- The finger piece of a pistol-grip power tool. It pushes the stem of a bought speed switch, whose own spring returns it.
- Datum: the switch's front face, on the stem's centre line; forward is plus.
- Stem: 6 mm high, 8 mm wide, ending at +18.5 when released. It travels 8 mm inward.
- Housing: an opening 26.2 mm high and 15.6 mm wide, centred on the stem. Above the opening, the inner face of the front wall stands at about +15. The trigger must not come out forward.
- A soft finger pad, 1.8 mm thick, is moulded on afterwards and needs a bed.
- One finger, sometimes gloved; a hard squeeze reaches 100 N.
- Dust, sweat, 0 to 40 °C.
- 50,000 a year, in a signal colour.

Colour, a clean surface and a light press fit point to ABS, injection moulded. The body is 25.4 x 15 mm, which leaves 0.3 to 0.4 mm all round in the opening.

The finger face is a saddle: hollow along its height on a 40 mm radius, and rounded across on 16 mm so that no edge cuts the finger. A 1.8 mm recess takes the soft pad.

The stem's hole is 8.5 mm deep. Its first 5.6 mm are a tapered lead-in; only the rest, 5.92 x 7.92 mm, grips the stem. The stem's end bears on the hole's floor, so a 100 N squeeze puts only 100 / 48 = 2.1 MPa there and does not rely on the grip.

Two 9 mm deep pockets from behind leave walls of about 1.8 mm round them. Beside the stem's hole the plastic stays 3.4 mm thick, and behind the pad up to about 4 mm. The pad hides any sink in its bed, but the bare lip below it and the flanks beside the stem can show a slight mark. A 4 mm wide tab at the top stands 2 mm above the body, behind the housing's front wall, and keeps the trigger in.

CAD program (FreeCAD, mm):

```python
"""Trigger. Z points forward and X up; the origin lies on the stem's centre line, 10 mm ahead of the switch's front face.

STEM_END and the first figure of TRIGGER_AT are stations along the tool, where that face stands at 49.5.
"""

import math

import FreeCAD as App
import Part
from FreeCAD import Vector

TIGHT = 0.04
STEM_Y, STEM_END, STEM = -50.6, 68, (6, 8)
TRIGGER_AT = (59.5, STEM_Y)
TRIGGER_SIZE = (25.4, 15)
FINGER, PAD = ((1.5, 0, 53.5), 40, 16), 1.8  # the finger's hollow: centre, radius, radius across

ORIGIN = Vector(0, 0, 0)


def wedge(x, y, height, inset_x, inset_y, up=True):
    """A box centred on Z that starts at z = 0 and narrows by the insets on each side."""
    x, y = x / 2, y / 2
    solid = Part.makeWedge(
        -x, 0, -y, -y + inset_y, -x + inset_x,
        x, height, y, y - inset_y, x - inset_x,
    )
    solid.rotate(ORIGIN, Vector(1, 0, 0), 90 if up else -90)
    return solid


def block(x0, x1, y0, y1, z0, z1, draft=1):
    """A box that narrows from z0 toward z1."""
    height = abs(z1 - z0)
    inset = height * math.tan(math.radians(draft))
    solid = wedge(x1 - x0, y1 - y0, height, inset, inset, z1 > z0)
    solid.translate(Vector((x0 + x1) / 2, (y0 + y1) / 2, z0))
    return solid


def rounded_block(x, y, height, radius, draft):
    """A box with round corners, centred on Z, that narrows upward from z = 0."""
    inset = height * math.tan(math.radians(draft))
    parts = [wedge(x, y - 2 * radius, height, inset, 0)]
    parts.append(wedge(x - 2 * radius, y, height, 0, inset))
    for i, (sx, sy) in enumerate(((1, 1), (-1, 1), (-1, -1), (1, -1))):
        corner = Part.makeCone(radius, radius - inset, height, ORIGIN, Vector(0, 0, 1), 90)
        corner.rotate(ORIGIN, Vector(0, 0, 1), 90 * i)
        corner.translate(Vector(sx * (x / 2 - radius), sy * (y / 2 - radius), 0))
        parts.append(corner)
    return parts[0].multiFuse(parts[1:]).removeSplitter()


def trigger_form():
    form = rounded_block(*TRIGGER_SIZE, 18, 2.5, 0.7).cut(finger_room(0))
    saddle = [f for f in form.Faces if isinstance(f.Surface, Part.Toroid)][0]
    form = form.makeFillet(1.2, saddle.Edges)
    return form.fuse(block(11, TRIGGER_SIZE[0] / 2 + 2, -2, 2, 0, 4.2))  # lies behind the housing's front wall, above the opening, and keeps the trigger in


def finger_room(deeper):
    """A saddle: hollow along the trigger, round across it."""
    centre, hollow, crown = FINGER
    across = crown - deeper
    half = 9
    rim = hollow + crown - math.sqrt(across**2 - half**2)
    a, b = Vector(0, -half, 0), Vector(rim, -half, 0)
    c, d = Vector(rim, half, 0), Vector(0, half, 0)
    outline = Part.Wire([
        Part.LineSegment(a, b).toShape(),
        Part.Arc(b, Vector(hollow + deeper, 0, 0), c).toShape(),
        Part.LineSegment(c, d).toShape(),
        Part.LineSegment(d, a).toShape(),
    ])
    room = Part.Face(outline).revolve(ORIGIN, Vector(0, 1, 0), 360)
    room.translate(Vector(*centre))
    return room


def pad_zone():
    return finger_room(PAD).common(block(-10, 15, -8.8, 8.8, 20, 5, 2))


# cored from behind
core = rounded_block(6, TRIGGER_SIZE[1] - 3.6, 9, 1, 1)
core_x = (TRIGGER_SIZE[0] - 9.6) / 2
cores = [core.translated(Vector(x, 0, 0)) for x in (-core_x, core_x)]

stem_x, stem_y = (v - 2 * TIGHT for v in STEM)
stem = Part.makeBox(stem_x, stem_y, STEM_END - TRIGGER_AT[0], Vector(-stem_x / 2, -stem_y / 2, 0))

result = trigger_form().cut(pad_zone())
for core in cores:
    result = result.cut(core)
result = result.cut(stem)
result = result.cut(
    block(-STEM[0] / 2 - 0.1, STEM[0] / 2 + 0.1, -STEM[1] / 2 - 0.1, STEM[1] / 2 + 0.1, 0, 5.6)  # lead-in
)
result = result.removeSplitter()
Part.show(result)
```
